This is the fixed front part of a robot vacuum's top. Datum: the robot's axis on the floor, y to the rear, z up, in mm.

- Top face at z 81, outer radius 165, flush with the lid behind it. The joint runs through (0, -63.4), (±107, -63.4), (±122, -52) and straight out; leave a gap of 0.8, measured along y.
- It rests on the deck at z 76.5. The deck has 2.5 mm holes at (±92, -110), and slots 8.4 wide at (±48, -140) and (±125, -76), each from 0.1 in front of its point to 2.8 behind it. The slots' front walls lean 0.1 to the rear on the way down, end at z 66.5 and can be gripped there.
- Clear the turret's foot, radius 42.7 about (0, -64).
- Hold down a rubber keypad at (0, -128): rim 51 x 20 and 2.1 thick, key 47 x 16.
- Keep the lid's 4 mm hinge pins down, at y -76, z 76, x ±87 to 91 and ±107 to 111.
- The bumper's flange, top at z 76.5, slides 3 mm under the edge.
- Removable for service. 300,000 a year.

The panel is seen but carries little, so white ABS, injection moulded and 2.5 mm thick, is enough. The gate sits at the foot of the outer lip, away from the top face.

Nine small feet bridge the 2 mm down to the deck. The lip ends 0.4 mm above the deck's level, so the bumper slides under it freely. Two 2.4 mm pegs locate the panel, and four snap hooks hold it without visible screws. Each hook's thin leaf is 10 mm long and about 1.2 mm thick. It bends 0.8 mm on the way in, a strain of about 1.3 %, and its sloped barb lets go when the panel is prised up. One side core forms all four barbs.

The keypad's rim has 2.0 mm of room for 2.1 mm of rubber, so it is clamped. Four short blocks end 0.1 mm above the hinge pins. The turret's opening has a radius of 44, with a shallow bevel round it.

The part in build123d (millimetres):

```python
"""Front panel."""

import functools
import math
from build123d import *

WALL = 2.5
DRAFT = 0.6
SIDES = (1, -1)  # left, right
RAMP = 0.7  # slope of the holding face of a snap hook
DECK_Z = 76.5
DECK_UNDER = DECK_Z - WALL
LID_R, TOP_Z, LID_T = 165, 81, 2.5
SEAM_GAP = 0.8
SEAM = [(0, -63.4), (107, -63.4), (122, -52), (180, -52)]  # between front panel and lid, from the middle outward
TURRET_Y = -64
TURRET_OPENING = 44
BUTTON_Y = -128
BUTTON_PAD = (47, 16)
HINGE_X = 99
HINGE = (-76, 76)
HINGE_W = 16
HINGE_PIN = 4
PANEL_HOOKS = [(s * x, y) for s in SIDES for x, y in ((48, -140), (125, -76))]
PANEL_CATCH_Z, PANEL_PEGS = 66.5, [(s * 92, -110) for s in SIDES]


def outline(*corners):
    """A polygon; a third number rounds that corner."""
    with BuildSketch() as sketch:
        Polygon(*[c[:2] for c in corners], align=None)
        for x, y, radius in (c for c in corners if len(c) > 2 and c[2]):
            fillet(sketch.vertices().sort_by_distance((x, y, 0))[0], radius)
    return sketch.sketch


def rect(x0, x1, y0, y1, radius=0):
    return outline((x0, y0, radius), (x1, y0, radius), (x1, y1, radius), (x0, y1, radius))


def panel(at, width, height, radius=0):
    return rect(at[0] - width / 2, at[0] + width / 2, at[1] - height / 2, at[1] + height / 2, radius)


def disc(at, radius):
    with BuildSketch() as sketch:
        with Locations(at[:2]):
            Circle(radius)
    return sketch.sketch


def oval(at, length, width, turn=0):
    with BuildSketch() as sketch:
        with Locations(at[:2]):
            SlotOverall(length, width, rotation=turn)
    return sketch.sketch


def prism(shape, root, tip, angle=DRAFT):
    """The outline at the level root, drawn to the level tip and narrowing on the way."""
    way = (0, 0, math.copysign(1, tip - root))
    with BuildPart() as body:
        extrude(Pos(0, 0, root) * shape, abs(tip - root), way)
        if angle:
            draft([f for f in body.faces() if abs(f.normal_at().Z) < 0.5], Plane((0, 0, root), z_dir=way), angle)
    return body.part


def slab(shape, z0, z1):
    return prism(shape, z0, z1, 0)


def peg(at, diameter, root, tip, angle=DRAFT):
    """A drafted pin or blind hole, of that diameter at its root."""
    return prism(disc(at, diameter / 2), root, tip, angle)


def along_x(shape, x0, x1, angle=0):
    """An outline in y and z, drawn along x."""
    return Plane.YZ.location * prism(shape, x0, x1, angle)


def turned(*corners, at=(0, 0)):
    """A body of revolution from its section in radius and z."""
    with BuildPart() as body:
        revolve(Plane.XZ * (outline(*corners) if len(corners) > 1 else corners[0]), Axis.Z)
    return Pos(*at) * (Rot(0, 0, 83) * body.part)


def catch(width, thickness, root, neck, ledge, barb=0.5):
    """A snap hook along z whose barb points to -y. It stands on root, grips what lies between neck and ledge, and lets go when prised."""
    way = math.copysign(1, ledge - root)
    end, crest = ledge + way * 3, ledge + way * RAMP * barb
    side = outline((thickness + 0.2, root), (thickness, end), (0.3, end), (-barb, crest + way * 0.4), (-barb, crest), (0, ledge), (0, neck),
        (-barb - 0.05, neck), (-barb - 0.15, root))
    return along_x(side, -width, width) & prism(panel((0, 0), width, 8), root, end)


@functools.cache
def top_plate():
    """Lid and front panel before they are parted: a plate with a lip, open round the turret."""
    under = TOP_Z - LID_T
    with BuildPart() as plate:
        add(turned((0, under), (LID_R - 1.8, under), (LID_R - 1.7, DECK_Z + 0.4), (LID_R, DECK_Z + 0.4), (LID_R - 0.1, TOP_Z, 1), (0, TOP_Z)))
        add(turned((0, under - 1), (TURRET_OPENING, under - 1), (TURRET_OPENING, TOP_Z - 1), (TURRET_OPENING + 3, TOP_Z - 0.2),
            (TURRET_OPENING + 3, TOP_Z + 1), (0, TOP_Z + 1), at=(0, TURRET_Y)), mode=Mode.SUBTRACT)
    return plate.part


def beside_seam(side):
    line = [(-x, y) for x, y in SEAM[:0:-1]] + SEAM[1:]
    return prism(outline(*[(x, y + side * SEAM_GAP / 2) for x, y in line], (180, side * 180), (-180, side * 180)), DECK_Z, TOP_Z + 1)


under = TOP_Z - LID_T
with BuildPart() as front:
    add(top_plate() & beside_seam(-1))
    add([Pos(x, y) * catch(7, 1, under + 0.5, DECK_Z, PANEL_CATCH_Z - 0.05, 0.8) for x, y in PANEL_HOOKS])
    # Feet and locating pegs on the deck, and caps over the hinge pins
    feet = [(s * x, y) for s in SIDES for x, y in ((60, -72), (75, -118), (138, -60), (110, -100))] + [(0, -148)]
    add([prism(panel(at, 8, 1.3), under + 0.5, DECK_Z) for at in feet] + [peg(at, 2.4, under + 0.5, DECK_UNDER) for at in PANEL_PEGS])
    add([prism(panel((s * HINGE_X + t * (HINGE_W / 2 + 2.4), HINGE[0]), 3, 4), under + 0.5, HINGE[1] + HINGE_PIN / 2 + 0.1) for s in SIDES for t in SIDES])
    add(slab(oval((0, BUTTON_Y), BUTTON_PAD[0] + 0.5, BUTTON_PAD[1] + 0.5), under, TOP_Z), mode=Mode.SUBTRACT)

result = front.part
```
